- One of two parallel cheeks of a bell crank that carries a tracked machine's front road wheel. Two cranks per machine: 400 cheeks a year.
- Datum: the pivot, x forward, z up, in mm.
- Pivot sleeve, 40 diameter, at (0, 0). Wheel hub, 63 diameter, at (140, -90). Damper bolt, M12, at (15, 125). Sleeve and hub become one piece with the cheeks.
- A 3 mm web joins both cheeks along the back of the wheel's leg.
- Two stop pads, 40 wide, need straight edges, centred 68 from the pivot as measured along each edge: one on the damper lever's front edge, one on the leg's upper edge.
- At full bump, 15 degrees up, the damper pushes forward and 32 degrees down with 7.1 kN, and the wheel upward with 4.3 kN, shared by both cheeks. Skid turns also drag the wheel sideways.
- Works in mud and grit.

Two levers at an odd angle, three round seats and two straight edges make a flat profile, so I laser-cut it from 6 mm S355, which also welds well.

The outline is made of circles joined by tangents: 30 mm radius at the pivot, 41 at the hub and 17 at the damper. The tangents are the straight edges that the stop pads need. A 12 mm radius eases the crotch between them.

The damper's share is 3.6 kN. Its line passes 73 mm from the lever's root, which gives some 260 N m on a 54 x 6 mm section, or 90 MPa. Side drag is harsher: I estimate 220 MPa for the welded crank on a 30 mm bump and 270 on a kerb, still to be tested.

The leg has a 66 x 28 mm slot, which saves mass where bending stress is low. It leaves 24 mm to each round hole and about 20 mm beside it. Sleeve and hub have 0.2 mm of play in their holes for welding.

The model, in build123d:

```python
"""Front cheek. The origin is the pivot, at mid-thickness; x is forward, but y is up (the brief's z) and z runs through the plate."""

import math
from build123d import *

WELD_GAP = 0.2  # between a cut or turned piece and the hole that locates it for welding
FRONT_WHEEL = (648, 164)
HUB_D = 63
FRONT_PIVOT = (508, 254)
CRANK_T = 6
CRANK_PIVOT_R = 30
CRANK_HUB_R = 41
CRANK_EYE_R = 17
CRANK_SLOT = (66, 28)
FRONT_EYE = (15, 125)
FRONT_CRANK = dict(wheel=(FRONT_WHEEL[0] - FRONT_PIVOT[0], FRONT_WHEEL[1] - FRONT_PIVOT[1]), lever=(FRONT_EYE, CRANK_EYE_R), eye=FRONT_EYE, crotch=12, bump=15)
SLEEVE_D = 40
EYE_HOLE = 12.2


def polar(length, angle, start=(0, 0)):
    return start[0] + length * math.cos(math.radians(angle)), start[1] + length * math.sin(math.radians(angle))


def bearing_of(a, b=(0, 0)):
    """The direction from b to a, in degrees."""
    return math.degrees(math.atan2(a[1] - b[1], a[0] - b[0]))


def flank(a, ra, b, rb):
    """The angle between the line from a to b and the normal of a tangent to both circles."""
    return math.degrees(math.acos((ra - rb) / math.dist(a, b)))


def flanks(crank):
    """The normals of the two edges that face each other across a crank's crotch: the lever's, then the leg's."""
    lever, wheel = crank["lever"], crank["wheel"]
    return bearing_of(lever[0]) - flank((0, 0), CRANK_PIVOT_R, *lever), bearing_of(wheel) + flank((0, 0), CRANK_PIVOT_R, wheel, CRANK_HUB_R)


def link(a, ra, b, rb):
    """Two circles and the tangents between them."""
    way, side = bearing_of(b, a), flank(a, ra, b, rb)
    with BuildSketch() as sketch:
        Polygon(polar(ra, way - side, a), polar(rb, way - side, b), polar(rb, way + side, b), polar(ra, way + side, a), align=None)
        for centre, radius in ((a, ra), (b, rb)):
            with Locations(centre):
                Circle(radius)
    return sketch.sketch


def nearest(sketch, point):
    return sketch.vertices().sort_by_distance((*point, 0))[0]


def holes(points, diameter):
    """Round holes in the sketch being drawn."""
    with Locations(*points):
        Circle(diameter / 2, mode=Mode.SUBTRACT)


crank = FRONT_CRANK

(knee, knee_r), wheel, eye = crank["lever"], crank["wheel"], crank["eye"]
with BuildPart() as part:
    with BuildSketch() as sketch:
        add(link((0, 0), CRANK_PIVOT_R, wheel, CRANK_HUB_R))
        add(link((0, 0), CRANK_PIVOT_R, knee, knee_r))
        fillet(nearest(sketch, polar(CRANK_PIVOT_R, sum(flanks(crank)) / 2)), crank["crotch"])
        if knee != eye:
            add(link(knee, knee_r, eye, CRANK_EYE_R))
            fillet(nearest(sketch, polar(knee_r, bearing_of(eye) + 90, knee)), crank["crotch"])
        with Locations(polar((math.hypot(*wheel) + (SLEEVE_D - HUB_D) / 2) / 2, bearing_of(wheel))):
            SlotOverall(*CRANK_SLOT, rotation=bearing_of(wheel), mode=Mode.SUBTRACT)
        holes([(0, 0)], SLEEVE_D + WELD_GAP)
        holes([wheel], HUB_D + WELD_GAP)
        holes([eye], EYE_HOLE)
    extrude(amount=CRANK_T / 2, both=True)

result = part.part
```
